Behind each deck of a transformer's tap changer, three long cables from the 10 kV coil need a hold between coil and contacts.

Datum: the switch shaft's axis and the deck's front face. "Back" is square to the deck.

- The cables cross parallel to the deck: 212.9 mm back and 45.7 mm below the axis; 237 mm back and 28.2 mm below; 259.3 mm back and 28 mm above.
- Each is paper-covered, with a conductor up to 8.2 mm across. It is threaded through bare end first and packed tight with crepe paper.
- The deck is 15 mm thick. An upright slot goes through it, 15.2 mm wide and 57.2 mm high with round ends, centred 135 mm below the axis and 30 mm to the coil's side of it.
- The shaft is 20 mm thick. Behind two of the three decks it runs on past all three cables; behind the rearmost it ends 49 mm back.
- Three shorter cables cross in between. Keep free all that is higher than 60 mm below the axis, up to 190 mm back.
- In a short circuit two neighbouring cables push apart with about 110 N/m.
- Oil at up to 100 °C, 75 kV impulse: no metal.
- 600 a year.

The hold has to reach 259 mm back from the deck yet stay out of the shorter cables' way. So the part is an L: an arm low down, then an upright that carries the three holes.

The arm is 60 mm high and its top edge lies 105 mm below the axis, 45 mm under the space to be kept free. The upright begins 198 mm back and is 76 mm wide, which leaves 15 mm from the outer holes' centres to its edges. It rises beside the shaft, 12.5 mm clear of it.

The holes are 12 mm. Round an 8.2 mm conductor that leaves 1.9 mm a side for paper and packing. As all three are in one piece, two cables that push apart pull against each other through the upright, and little of it reaches the deck.

A tenon 15 mm long and 30 mm high fills the deck's thickness, to be glued in its slot. The roots have a 6 mm radius, so that the arm doesn't start a crack there.

G10 laminate insulates in hot oil and is stiff at 15 mm, which fits the slot with 0.2 mm of play. The flat shape is milled and drilled from sheet.

The model, in FreeCAD:

```python
"""Tap cleat. Arm on a tenon in the deck, which passes under the three short tap leads and carries the three long ones; x runs back from the deck's front face and y up from the shaft's axis; z = 0 is the middle of the sheet, 30 mm to the coil's side of that axis."""

from math import cos, radians, sin

import FreeCAD as App
import Part
from FreeCAD import Vector


def polar(r, angle):
    return r * cos(radians(angle)), r * sin(radians(angle))


BOTH = (-1, 1)
HV_OUT = 226.5
TAIL_R = HV_OUT + 15
TAILS = ((1, 2, 4), (-1, 2, 9), (1, 1, 14), (-1, 1, 31), (1, 0, 37), (-1, 0, 43))
LEAD_HOLE = 12
TAP_STEP = 36
SHAFT_D = 20
DECK_OFFSET = 70  # from the middle of its coil
DECK_T = 15
CONTACT_R = 48
CONTACTS = [polar(CONTACT_R, 180 + k * TAP_STEP) for k in range(len(TAILS))]
TENON_DROP = 135
TENON_W = 30
TENON_R = 6
TAP_BEND = 36
LEAD_OVER = 28
CLEATED = {k: (DECK_OFFSET + polar(TAIL_R + TAP_BEND, angle)[1], z if z < -SHAFT_D else LEAD_OVER) for k, ((x, z), (_, _, angle)) in enumerate(zip(CONTACTS, TAILS)) if x > 0}  # the long leads: behind the deck's face, above the shaft

edge, (low, high) = 15, (s * TENON_W / 2 - TENON_DROP for s in BOTH)
(first, _), _, (last, top) = CLEATED.values()
tenon = [(DECK_T, high + edge), (DECK_T, high), (0, high), (0, low), (DECK_T, low), (DECK_T, low - edge)]
points = tenon + [(last + edge, low - edge), (last + edge, top + edge), (first - edge, top + edge), (first - edge, high + edge)]

profile = Part.makePolygon([Vector(x, y, -DECK_T / 2) for x, y in points + points[:1]])
cleat = Part.Face(profile).extrude(Vector(0, 0, DECK_T))

corners = []
for e in cleat.Edges:
    c = e.CenterOfMass
    upright = abs(c.z) < 1
    if upright and (c.x > DECK_T + 1 or c.x > 1 and low - 1 < c.y < high + 1):
        corners.append(e)
cleat = cleat.makeFillet(TENON_R, corners)

for x, y in CLEATED.values():
    cleat = cleat.cut(Part.makeCylinder(LEAD_HOLE / 2, DECK_T + 2, Vector(x, y, -DECK_T / 2 - 1)))

result = cleat
Part.show(result)
```
